A robot's encoders keep their counts from two lithium cells on a small circuit board. The board sits behind a window in the upright rear panel, and it should come out together with the lid, so that a cell can be changed by hand.

All sizes are from the window's centre. The window is 106 wide and 56 high, in 3 mm sheet. Four M3 threads in the panel lie at ±59 and ±25. The board is 100 × 50 with holes at ±45.5 and ±20.5, and stands on four 8 mm pillars with M3 threads at both ends. Board and cells weigh under 0.1 kg. Below, the flange of a cable socket begins 43.5 from the centre.

Dry indoor air, IP40, 400 a year.

The lid is also the board's carrier, so it needs two sets of four holes: one for the panel, one for the pillars. All eight are 3.4 for M3.

A plain 130 × 66 plate with 4 mm corners does it. It overlaps the window by 12 mm at the ends, where the screws are, and by 5 mm above and below. Its lower edge stays 10.5 mm off the socket's flange. The board passes the window with 3 mm to spare on each side.

With so little weight to carry, 2 mm of DC01 steel is stiff enough. Laser cutting makes outline and holes in one go without tools. The plate is then tumbled, and painted against rust.

The part in FreeCAD (millimetres):

```python
"""Battery lid."""

import FreeCAD as App
import Part
from FreeCAD import Vector

CLEAR = {3: 3.4, 4: 4.5, 5: 5.5, 6: 6.6, 8: 9}


def corners(wide, high):
    return [(i * wide / 2, j * high / 2) for i, j in ((1, 1), (-1, 1), (-1, -1), (1, -1))]


def oblong(wide, high, corner, thickness):
    box = Part.makeBox(wide, high, thickness, Vector(-wide / 2, -high / 2, 0))
    upright = [e for e in box.Edges if e.BoundBox.ZLength > thickness / 2]
    return box.makeFillet(corner, upright)


def holes(thickness, d, spots=((0, 0),)):
    return [Part.makeCylinder(d / 2, thickness, Vector(x, y, 0)) for x, y in spots]


THIN_SHEET = 2
LID = (130, 66)
LID_SCREWS = corners(118, 50)
BOARD_SCREWS = corners(91, 41)
thickness = THIN_SHEET
cuts = holes(THIN_SHEET, CLEAR[3], LID_SCREWS + BOARD_SCREWS)

piece = oblong(*LID, 4, thickness)
piece = piece.cut(cuts)

result = piece
Part.show(result)
```
